In a robot arm, a forked link swings on a hub between its cheeks. A reducer carries one cheek; this part carries the other, and lets the cables through. Distances are outward from the cheek's outer face.

- Cheek: 7 mm thick, bore 54, four M3 threads on a 62 circle, a flat face 70.6 across round them.
- Bearing in the hub: 50 × 65 × 7, from −9 to −16. Its outer ring is fixed. The inner ring must be free to float by 0.5 mm, so that it never works against the reducer's bearing.
- Load: up to 300 N radially; the joint swings through up to 240°.
- A greased cable bundle about 14 mm thick passes through the middle, and bends away sharply outside the cheek. Give it all the room you can.
- Fitted from outside, after the hub is in place. Two per arm, 3,000 a year.

The cables want the largest bore, and the bearing's 50 mm bore limits it. I choose 44 mm, which leaves a 3 mm wall. Strength is no concern: 300 N acting 4 mm beyond the step bends that tube by well under 1 MPa. The material is chosen for the bearing seat. The inner ring slides on it, and would fret aluminium, so the part is turned from C45 and nickel plated.

Both seats are cut in one chucking, so they share an axis. The pilot is 53.96 mm for the cheek. The bearing seat is 49.98 mm and slides in the ring. The step between them lies at −8.5, which gives the 0.5 mm of float.

A flange 70 mm across and 3 thick takes the four M3 screws from outside. The bore flares from 44 to 50 mm at the outer mouth, where the cables bend, and has a chamfer at the inner end. A plain cone would chafe the cables, with a bare corner of 143° where it leaves the bore and one of 127° where it meets the flange's face. So both corners are rounded to a radius of 2 mm and left smooth. The rounding widens the mouth to 52 mm at the face, and ends 2 mm short of the screw heads.

CAD program (CadQuery, mm):

```python
"""Trunnion. Carries one cheek of a forked link on the bearing in the hub; the cables pass through it."""

import cadquery as cq

LEAD = 0.5  # lead-in chamfers
PLAY = 0.04  # off the diameter of a spigot
SLIDING = 0.02
FLOAT = 0.5
CLEARANCE = {2.5: 2.9, 3: 3.4, 4: 4.5, 5: 5.5, 6: 6.6, 8: 9}

HUB = 45
SUPPORT_BORE = 50
SUPPORT_W = 7
CHEEK_SEAT = 54
TRUNNION_PILOT, TRUNNION_FLANGE, TRUNNION_CIRCLE, TRUNNION_BORE = 54, 70, 62, 44
FLARE_R = 2  # on both corners of the flare, where the cables rub; left smooth


def turned(*profile):
    """A profile of points (radius, z) revolved about z."""
    return cq.Workplane("XZ").polyline(profile).close().revolve(360, (0, 0), (0, 1))


inside, pilot, nose = TRUNNION_BORE / 2, (TRUNNION_PILOT - PLAY) / 2, (SUPPORT_BORE - SLIDING) / 2
step, end = HUB - CHEEK_SEAT + FLOAT, HUB - CHEEK_SEAT - SUPPORT_W

part = turned((inside, end + 1), (inside + 1, end), (nose - LEAD, end), (nose, end + LEAD), (nose, step), (pilot - LEAD, step),
              (pilot, step + LEAD), (pilot, 0), (TRUNNION_FLANGE / 2, 0), (TRUNNION_FLANGE / 2, 3), (inside + 3, 3), (inside, -1))
part = (
    part.edges("%CIRCLE")
    .filter(lambda e: e.Center().z > -1.5 and e.radius() < pilot - LEAD)
    .fillet(FLARE_R)
)
part = (
    part.faces(">Z")
    .workplane(origin=(0, 0, 3))
    .polarArray(TRUNNION_CIRCLE / 2, 45, 360, 4)
    .hole(CLEARANCE[3])
)

result = part
```
